This piece anchors the rear end of a hydraulic cylinder in a truck chassis. The cylinder pulls forward with 20 kN and pushes back with 31 kN, thousands of times a year.

It sits in a pocket. Take the pocket's rear left bottom corner as datum, with x forward, y to the right and z up. Behind x = 0 is a stack of 50 mm steel slabs, 200 high. At y = 0 is a steel wall, at y = 170 the slabs again, and at z = 0 a 25 mm steel floor.

The cylinder's axis runs forward at y = 90, z = 60. Its pin is at x = 55, and its eye has a radius of 22. Two lugs, 70 high at the foot and 41 wide over both, will carry the pin and need a flat face to stand on. All neighbours are weldable steel. We build 120 trucks a year.

Push and pull need different support. The 31 kN push goes straight back into the slabs, so the plate lies flat against them. The 20 kN pull tries to bend it forward off the floor, and that sets the thickness.

I take 20 mm S355, laser-cut to a plain rectangle of 155 × 120 and welded in. If the floor weld held it alone, the pull would give 20,000 × 60 / (155 × 20² / 6) = 116 MPa. The wall and the slabs share the load as well.

The front face at x = 20 leaves 13 to the cylinder's eye. The width starts at the wall and stops 15 short of the slabs on the right, which leaves room for a weld bead. The top at 120 ends partway up the third slab, so a fillet can lie along the upper edge. The 70 mm lug feet have 25 of plate above and below them.

The model, in FreeCAD:

```python
"""Cylinder plate, drawn in its place in the truck: x forward, y to the left, z up.

The pocket's rear left bottom corner, the brief's datum, is at (270, 20, 100).
"""

import FreeCAD as App
import Part
from FreeCAD import Vector

THICK = 20                                         # the plate's thickness
BASE_TOP = 100
PARTITION_Y = 20
BEAD_ROOM = 15
TRACK_Z = 160
REACH_WELL = (270, -150)                           # x and y of the pocket's rear right corner, between the slabs

x, y = REACH_WELL
result = Part.makeBox(THICK, PARTITION_Y - (y + BEAD_ROOM), TRACK_Z + 60 - BASE_TOP,
                      Vector(x, y + BEAD_ROOM, BASE_TOP))
Part.show(result)
```
